We need 4,500 heating conductors a year, each 23.3 ohm and 400 W, three to a slotted steel box cooled by natural convection, for a braking resistor that must stay within 10 % of its value from cold to about 375 °C. Each lies in the groove of a ceramic core: a right-hand helix with ten turns of 12.5 mm pitch, 29 mm root diameter and 5.5 mm groove radius. With z along the core's axis from mid-length, the groove crosses the +x side at z = -62.5. The ends are pinched between nuts on M6 bolts that run parallel to y, at x = 23.5, z = ±75; the nut faces lie at y = 6 and 7. Surface load should stay under 2 W/cm², and turns must not touch.

Stable resistance calls for an FeCrAl alloy, which gains about 4 % at 375 °C. With 1.0 mm wire at 1.25 ohm mm²/m, 14.7 m gives 23.4 ohm and 462 cm² of surface, so 0.87 W/cm².

That length fits the groove only as a spring. Loops are 9.5 mm outside, 55 to a turn, which leaves 3 mm between turns and about 0.7 mm between loops at the root.

The coil is bent on a wire bender in half loops. Between them the bending plane turns about 18° at the root and 11° at the outside, and the difference curls the coil into the helix. Its free bore is 28.6 mm, 0.4 under the groove's nominal root, so it grips a core of nominal size and still does when hot. On a core fired small, the groove and the pinched eyes hold it.

Each end leaves the last loop in two smooth arcs and closes in a 300° eye, 6.2 mm inside, for the M6 bolt. The 1 mm wire fills the gap between the nuts. The eye runs clockwise, so tightening the outer nut draws it shut.

The model, in CadQuery:

```python
"""Resistance coil."""

from math import cos, pi, radians, sin, sqrt
import cadquery as cq

ROOT_D = 29
GROOVE_PITCH = 12.5
TURNS = 10
WIRE_D, COIL_D, LOOPS, FIRST_LOOP = 1, 9.5, 55, 4  # loops a turn
COIL_BORE = ROOT_D - 0.4
EYE_R, EYE_ANGLE = 3.6, 300
STRIP_T = 0.8
BAND_Z = 75
EAR_SEAM = 0.02
BOLT_X = 23.5
BAND_NUT_H = 5.2
EAR_Y = EAR_SEAM / 2 + STRIP_T


def wire_tail(start, way, end):
    """From the last loop, two arcs lead in between the bolt's nuts; the eye runs clockwise, so the outer nut draws it shut."""
    bolt, along = cq.Vector(BOLT_X, EAR_Y + BAND_NUT_H + WIRE_D / 2, end * BAND_Z), cq.Vector(0, 0, end)
    angles = [k * radians(EYE_ANGLE / 2) for k in range(3)]
    eye = [bolt + cq.Vector(cos(a), 0, sin(a)) * (end * EYE_R) for a in angles]
    entry = eye[0] - along * EYE_R
    chord, both = entry - start, way + along
    arm = chord.dot(chord) / (chord.dot(both) + sqrt(chord.dot(both) ** 2 + (4 - both.dot(both)) * chord.dot(chord)))
    joint = (start + entry + (way - along) * arm) * 0.5
    return joint, entry, eye


def add_arcs(path, points):
    """Each arc leaves the edge before it without a kink."""
    for point in points:
        path.append(cq.Edge.makeTangentArc(path[-1].endPoint(), path[-1].tangentAt(1), point))


def coil_path():
    """The wire's middle line: half loops go in turn from the outside to the groove's root and back."""
    points = []
    for i in range(2 * FIRST_LOOP, 2 * LOOPS * TURNS + 1):
        r, angle = COIL_BORE / 2 + (WIRE_D / 2 if i % 2 else COIL_D - WIRE_D / 2), pi * i / LOOPS
        points.append(cq.Vector(r * cos(angle), r * sin(angle), GROOVE_PITCH * (i / LOOPS - TURNS) / 2))
    turn, lead = 2 * pi * FIRST_LOOP / LOOPS, 2 * GROOVE_PITCH / LOOPS
    way = cq.Vector(
        lead * sin(turn), -lead * cos(turn), (COIL_BORE + COIL_D) * sin(2 * pi / LOOPS)
    ).normalized()  # square to the groove

    joint, entry, eye = wire_tail(points[0], -way, -1)
    path = [cq.Edge.makeThreePointArc(*eye[::-1]), cq.Edge.makeLine(eye[0], entry)]
    add_arcs(path, [joint] + points)

    joint, entry, eye = wire_tail(points[-1], path[-1].tangentAt(1), 1)
    add_arcs(path, [joint, entry])
    return path + [cq.Edge.makeLine(entry, eye[0]), cq.Edge.makeThreePointArc(*eye)]


path = coil_path()
coil = (
    cq.Workplane(cq.Plane(origin=path[0].startPoint(), xDir=(0, 1, 0), normal=path[0].tangentAt(0)))
    .polygon(6, 2 * 0.54 * WIRE_D)  # the round wire as a hexagon
    .sweep(cq.Wire.assembleEdges(path), transition="transformed", clean=False)
)

result = coil
```
